At the top of a rover's camera mast, a small convex mirror hangs inside a clear tube. We need the body that sets its height and keeps it central. Measure downward from the underside of the mast's lid.

The cap under the lid has an 80 mm opening, 2 mm deep. Below that comes the clear tube, with an 84 mm bore. The mirror's back is a flat disc, 44 mm across, and must lie 45 mm down and square to the mast. A stud of 19.9 mm diameter rises from it to the lid, where a screw holds it. The mirror weighs about 70 g.

Mirror, lid and this body must lift out upward together for cleaning. The part shows through the tube, so a coloured surface without paint is welcome. Indoor use, one a year.

The load is tiny and the shape is round, so I turn it from coloured ABS bar, which needs no paint.

It is a cup, 45 mm high, so that its floor puts the mirror's back at the right height. At 79.8 mm across it fits the cap's opening with 0.1 mm all round, which centres it, and it clears the tube by 2.1 mm on the way out.

The floor is 10 mm thick with a 20 mm hole. That length guides the mirror's stud with 0.05 mm all round, and the flat underside squares the mirror's disc. Above the floor the cup is bored out to 70 mm, which leaves a 4.9 mm wall and takes weight off the top of the mast. The outer edges have 0.5 mm chamfers, which help it enter the cap.

If the stud were 45 mm long like the cup, one that came out slightly long would meet the lid first and leave the cup loose. The cup can't be longer without lowering the mirror, so I ask the mirror's designer for a stud of 44.8 mm, faced to 0.2 mm less than the finished cup; the screw then draws the disc up against the floor.

CAD program (FreeCAD, mm):

```python
"""Mirror holder.

Origin: the middle of its underside, where the mirror's back lies, 45 mm below the lid; z points up. MAST_TOP and HOLDER_Z are heights above the ground.
"""

import FreeCAD as App
import Part
from FreeCAD import Vector

LEAD = 0.5  # lead-in chamfer
MAST_PLAY = 0.2
CAP_H = 29
MAST_TOP = 673
CAP_SOCKET, CAP_PILOT = 20, 2  # the tube is glued into the cap
HOLDER_D, HOLDER_Z, HOLDER_WALL, HOLDER_FLOOR = 80, 621, 5, 10
MIRROR_SPIGOT_D = 20
CAP_Z = MAST_TOP - CAP_H
HOLDER_L = CAP_Z + CAP_SOCKET + CAP_PILOT - HOLDER_Z  # the mirror's stud must be 0.2 shorter, so that the disc seats

holder = Part.makeCylinder((HOLDER_D - MAST_PLAY) / 2, HOLDER_L)
holder = holder.makeChamfer(LEAD, [e for e in holder.Edges if isinstance(e.Curve, Part.Circle)])
holder = holder.cut(Part.makeCylinder(HOLDER_D / 2 - HOLDER_WALL, HOLDER_L - HOLDER_FLOOR, Vector(0, 0, HOLDER_FLOOR)))
holder = holder.cut(Part.makeCylinder(MIRROR_SPIGOT_D / 2, HOLDER_L))

result = holder
Part.show(result)
```
